Half of the hard shell of a rolling cat ball, this piece is turned by the drive and must never let a cat through to the battery. From the ball's centre, in mm with z forward: a stretched cover grips the outside at radius 20.5. The front shell meets it at z = 0 with a rebate of radius 19.48, 2.6 deep, its mouth chamfered by 0.3. The core inside sweeps a radius of 18.7, and 17.2 near the equator. Its thrust boss, radius 4, ends at z = -15.9 and needs 0.2 of float. A drive hexagon, 4 across flats and 3 long, points back from z = -16.1. Expect 60 N bites, table-height falls and 50 N of thrust on the boss; 300,000 are needed a year.

Bites decide the wall. In ABS at 1.3 mm, a 60 N tooth on plain wall pushes it in by 0.4 × 60 × 19.85 / (2,200 × 1.3²) = 0.13 mm, and the core has 0.5 mm of room. The stress under a sharp tooth is still to be tested.

The joint is a plain lap, cemented for good, because screws or clips would give a cat something to work at. A tongue 2.5 mm high and about 0.95 thick enters the rebate with a 0.03 mm gap for the cement.

At the pole a boss of radius 3.8 rises to z = -16.1 and takes the core's thrust. It holds a hexagon socket 4.1 mm across flats and 3.3 deep, chamfered so that the drive finds its way in blind. About 1.1 mm of wall remains behind it. Nothing is undercut, so the injection mould opens straight, and the gate mark at the pole disappears under the cover.

CAD program (CadQuery, mm):

```python
"""Rear shell."""

import math
import cadquery as cq

DRAFT = 0.6  # degrees, for the socket and the tongue's outside
SLOPE = math.tan(math.radians(DRAFT))
FIT = 0.1  # play of the hexagon in its socket, across flats
END_FLOAT = 0.2  # of the core in the shell, each way
ROOT = 0.3  # radius of the inside corners that carry load
SHELL_R, ROOM_R = 20.5, 19.2  # hard shell, outside and inside
RIM_R = 18.5
LAP_R = 19.45
LAP_H = 2.5
SOCKET_R = 3.8
HEX_AF, HEX_DEPTH = 4, 3  # the drive's hexagon, a slip fit in the socket
BEARING_Z = -15.9


def on_ball(ball_r, r):
    """The point (r, z) of a sphere's front half that lies r from the axis."""
    return (r, math.sqrt(ball_r**2 - r**2))


def behind(point):
    return (point[0], -point[1])


SOCKET_Z = BEARING_Z - END_FLOAT

rim, boss = behind(on_ball(ROOM_R, RIM_R - 0.1)), behind(on_ball(ROOM_R, SOCKET_R + 0.05))
tip = LAP_R - LAP_H * SLOPE
shell = (
    cq.Workplane("XZ")
    .moveTo(0, -SHELL_R)
    .threePointArc(behind(on_ball(SHELL_R, SHELL_R / 2)), (SHELL_R, 0))
    .lineTo(LAP_R, 0)
    .lineTo(tip, LAP_H - 0.4)
    .lineTo(tip - 0.2, LAP_H)
    .lineTo(RIM_R, LAP_H)
    .lineTo(*rim)
    .threePointArc(behind(on_ball(ROOM_R, ROOM_R / 2)), boss)
    .lineTo(SOCKET_R, SOCKET_Z)
    .lineTo(0, SOCKET_Z)
    .close()
    .revolve(360, (0, 0, 0), (0, 1, 0))
)
shell = shell.edges("%CIRCLE").filter(lambda e: abs(e.radius() - boss[0]) < 1e-4).fillet(2 * ROOT)
shell = shell.edges("%CIRCLE").filter(lambda e: abs(e.radius() - LAP_R) < 1e-4).fillet(ROOT)

socket = (
    cq.Workplane("XY", origin=(0, 0, SOCKET_Z))
    .polygon(6, HEX_AF + FIT, circumscribed=True)
    .extrude(-HEX_DEPTH - 0.3, taper=DRAFT)
    .rotate((0, 0, 0), (0, 0, 1), 30)
)
shell = shell.cut(socket)
shell = shell.edges("not %CIRCLE").filter(lambda e: abs(e.Center().z - SOCKET_Z) < 0.01).chamfer(0.3)

result = shell
```
